- Datum: middle of the seam of a small drone camera's case, z up, lens at −y, mm. This half closes the case from below; 50,000 a year.
- Upper half: plan 27 wide, y −28.7 to 24, inner side walls at x ±12.25. It has pilots for four 1.2 x 5 screws with 2.0 heads at (±10.4, −14.4) and (±10.4, 16.5).
- Board between the halves: z −0.8 to 0, 24 wide, notched to x ±10.7 for y within ±3.3.
- Lens head, 14.6 wide, on 2.2 trunnions along y −24.4, z 0, with a 2 x 1 O-ring on each. Two lugs 1.3 thick, reaching 6 behind the axis at x ±4.8, must stop it at 10° up.
- Rod aerial, 3.2 in diameter, lies along the right side at x −16.1, z −2.5, from y −12 to 15, and runs on to y 23 at 2.5 in diameter. It is pushed on from the side and must stay put.
- The floor is 15.6 below the datum; the camera must not touch it in a landing.

I mould this half in ABS and make it 6.3 mm deep, which leaves 9.3 mm to the floor.

Four bosses come up to the board's underside. The screws enter from below, with their heads sunk in 2.7 mm wells and 1.2 mm of plastic under each, so one set of screws clamps case and board together. Ribs stand up through the board's notches, 1.2 mm above the seam, and fit the upper half's walls with 0.05 mm to spare. They line up the halves sideways.

The nose has half bearings and O-ring seats for the lens, and a bulkhead whose edge is 1.7 mm below the axis, where the lugs meet it at 10° up.

The aerial's clip is two straight jaws, 5 mm long and 1.05 thick. Their mouth is 2.9 mm for the 3.2 mm rod, so each gives 0.15 as it passes. The space between the jaws is the one undercut, and needs a slide in the mould.

CAD program (build123d, mm):

```python
"""Camera bottom."""

from functools import cache
from math import cos, radians, sin, tan
from build123d import *

WALL = 1.0
CASE_WALL = 1.2
DRAFT = 1.0
PLAY = 0.2  # between moulded pieces that slide
TIGHT = 0.06  # light press fits in plastic, on the diameter
LEAD_IN = 0.3
INSIDE_R = 0.25  # inside corners of mouldings
CLEAR_D = 1.4
BOARD_T = 0.8
BOTH = (1, -1)
CAMERA_HALF_H = 6.3
CAMERA_HALF_W, CAMERA_NOSE, CAMERA_TAIL = 13.5, -28.7, 24.0
CREASE_Y, NOSE_TAPER, TAIL_CHAMFER = -17.4, 19, 3.8
CAMERA_ROWS = [(0, 0, 0, 0), (1.6, 0.08, 0.25, 0.12), (3.1, 0.35, 1.1, 0.55), (4.4, 1.0, 2.6, 1.5), (5.5, 1.85, 4.9, 2.7), (CAMERA_HALF_H, 2.6, 7.4, 3.8)]
ROOM_ROWS = [(0, 1.25, 10.1, 1.25), (1.5, 1.35, 10.15, 1.4), (2.9, 1.6, 10.2, 1.85), (4.1, 2.25, 10.25, 2.85), (CAMERA_HALF_H - CASE_WALL, 3.1, 10.3, 4.0)]
CHEEK_GAP, BROW_Y, BROW_Z, BULKHEAD_Y = 0.25, -23.0, 4.6, -19.8
CHEEK_CORE = (9.9, -21.0, 2.2, 3.8)  # x, y, diameter, depth
CASE_SCREWS = [(sx * 10.4, y) for sx in BOTH for y in (-14.4, 16.5)]
CASE_BOSS_D = 3.2
CASE_WELL_D = 2.7
CASE_SEAT = 1.2
CASE_RIBS = (11.0, 6.0, 1.2)  # inner face, length over a pair, height
ROD_X = -16.1
ROD_Z = -2.5
ROD_D = 3.2
CLIP_Y, CLIP_L, CLIP_MOUTH, CLIP_T, CLIP_NOSE = 11.5, 5.0, 2.9, 1.05, 1.4  # two straight jaws hold the rod
PIVOT_Y, TILT_UP, TILT_DOWN = -24.4, 10, 30
HEAD_W = 14.6
HEAD_H = 8.6
TRUNNION_D, TRUNNION_L = 2.2, 2.2
RING_SEAT = (3.7, 1.3)
STOP_T = 1.3
STOP_R = 6.0


def camera_body(rows, side, corner):
    """One half of the camera's body, lofted through its plan at each height."""
    with BuildPart() as body:
        for height, flank, nose, tail in rows:
            x, front, back = CAMERA_HALF_W - flank, CAMERA_NOSE + nose, CAMERA_TAIL - tail
            left = [(x - (CREASE_Y - front) * tan(radians(NOSE_TAPER)), front), (x, CREASE_Y), (x, back - TAIL_CHAMFER), (x - TAIL_CHAMFER, back)]
            with BuildSketch(Plane.XY.offset(side * height)):
                with BuildLine():
                    FilletPolyline(*left, *[(-u, v) for u, v in left[::-1]], radius=corner, close=True)
                make_face()
        loft()
    return body.part


def stop_height(angle):
    """How far from the seam the bulkhead ends, where the head's lugs meet it at that tilt."""
    a, back = radians(angle), CAMERA_NOSE + ROOM_ROWS[0][2] - PIVOT_Y
    if STOP_R * cos(a) - STOP_T / 2 * sin(a) < back:
        return STOP_R * sin(a) + STOP_T / 2 * cos(a)
    return back * tan(a) + STOP_T / 2 / cos(a)


def nose_opening(side):
    """The gap between the cheeks, open above and below ahead of the brow."""
    width = HEAD_W + 2 * CHEEK_GAP
    with BuildPart() as opening:
        with BuildSketch():
            with Locations((0, BULKHEAD_Y)):
                Rectangle(width + PLAY, 2 * HEAD_H, align=(Align.CENTER, Align.MAX))
        extrude(amount=side * (CAMERA_HALF_H + 1), taper=DRAFT)
        with Locations((0, BROW_Y, side * BROW_Z)):
            Box(2 * width, HEAD_H, HEAD_H, align=(Align.CENTER, Align.MIN, Align.MIN if side > 0 else Align.MAX), mode=Mode.SUBTRACT)
    return opening.part


def camera_room(side):
    """The inside of a case half, less its screw bosses."""
    upper = side > 0
    boss = CASE_BOSS_D if upper else CASE_WELL_D + 2 * CASE_WALL
    with BuildPart() as room:
        add(camera_body(ROOM_ROWS, side, 0.6))
        fillet(room.edges().group_by(Axis.Z)[-1 if upper else 0], 2 * INSIDE_R)
        with BuildSketch(Plane.XY.offset(0 if upper else -BOARD_T)):
            for x, y in CASE_SCREWS:
                with Locations((x + (CASE_BOSS_D if x > 0 else -CASE_BOSS_D), y)):
                    SlotCenterToCenter(2 * CASE_BOSS_D, boss)
        extrude(amount=side * CAMERA_HALF_H, taper=-DRAFT, mode=Mode.SUBTRACT)
    return room.part


def camera_half(side):
    """What both halves of the case share: shell, cheeks, half bearings and the bulkhead that stops the head."""
    with BuildPart() as half:
        add(camera_body(CAMERA_ROWS, side, 1.6))
        add(camera_room(side), mode=Mode.SUBTRACT)
        add(nose_opening(side), mode=Mode.SUBTRACT)
        with Locations((0, BULKHEAD_Y)):
            Box(HEAD_W - CASE_WALL, 3 * CASE_WALL, 2 * stop_height(TILT_DOWN if side > 0 else TILT_UP), mode=Mode.SUBTRACT)
        with Locations((0, PIVOT_Y)):
            Cylinder((TRUNNION_D + PLAY) / 2, HEAD_W + 2 * TRUNNION_L + PLAY, rotation=(0, 90, 0), mode=Mode.SUBTRACT)
            Cylinder(RING_SEAT[0] / 2, HEAD_W + 2 * RING_SEAT[1], rotation=(0, 90, 0), mode=Mode.SUBTRACT)
        with BuildSketch():
            with Locations((0, CHEEK_CORE[1])), GridLocations(2 * CHEEK_CORE[0], 0, 2, 1):
                Circle(CHEEK_CORE[2] / 2)
        extrude(amount=side * CHEEK_CORE[3], taper=8, mode=Mode.SUBTRACT)
    return half.part


def screw_wells():
    with BuildPart() as wells:
        with BuildSketch(Plane.XY.offset(-BOARD_T - CASE_SEAT)):
            with Locations(CASE_SCREWS):
                Circle(CASE_WELL_D / 2)
        extrude(amount=-CAMERA_HALF_H, taper=-DRAFT)
    return wells.part


def clip_room(length):
    """The gap between the jaws of the aerial's clip, from its front end backward, with the hollows in which the rod lies."""
    half, mouth, flare = CLIP_MOUTH / 2, -CLIP_NOSE, LEAD_IN / 2
    with BuildPart() as room:
        with BuildSketch(Plane.XZ.offset(CLIP_L / 2 - CLIP_Y)):
            with Locations((ROD_X, ROD_Z)):
                jaw = [(CASE_WALL - CAMERA_HALF_W - ROD_X, half), (mouth + 2 * flare, half), (mouth, half + flare)]
                Polygon(*jaw, *[(x, -z) for x, z in jaw[::-1]])
                Circle((ROD_D - TIGHT) / 2)
        extrude(amount=-length)
    return room.part


def aerial_clip():
    """Its jaws stand straight out from the wall, and each gives 0.15 to let the rod pass."""
    half, mouth = CLIP_MOUTH / 2 + CLIP_T, ROD_X - CLIP_NOSE
    with BuildPart() as clip:
        with BuildSketch(Plane.XZ.offset(-CLIP_Y)):
            Polygon((mouth, ROD_Z + half), (mouth, ROD_Z - half), (1.6 * CASE_WALL - CAMERA_HALF_W, ROD_Z - half), (CASE_WALL / 2 - CAMERA_HALF_W, ROD_Z), (CASE_WALL / 2 - CAMERA_HALF_W, ROD_Z + half))
        extrude(amount=CLIP_L / 2, both=True)
        add(clip_room(CLIP_L), mode=Mode.SUBTRACT)
    return clip.part


@cache
def make_camera_bottom():
    x, length, height = CASE_RIBS
    with BuildPart() as bottom:
        add(camera_half(-1))
        add(aerial_clip())
        with BuildSketch(*[Plane.XZ.offset(end * (length - WALL) / 2) for end in BOTH]):  # ribs that locate the top
            wall = CAMERA_HALF_W - ROOM_ROWS[0][1]
            Polygon((x, height), (x - 0.1, -CAMERA_HALF_H + 1.5 * CASE_WALL), (wall + PLAY, -CAMERA_HALF_H / 2), (wall + PLAY, 0), (wall - 0.05, 0), (wall - 0.15, height))
            mirror(about=Plane.YZ)
        extrude(amount=WALL / 2, both=True)
        add(screw_wells(), mode=Mode.SUBTRACT)
        with Locations(CASE_SCREWS):
            Hole(CLEAR_D / 2)
    return bottom.part


result = make_camera_bottom()
```
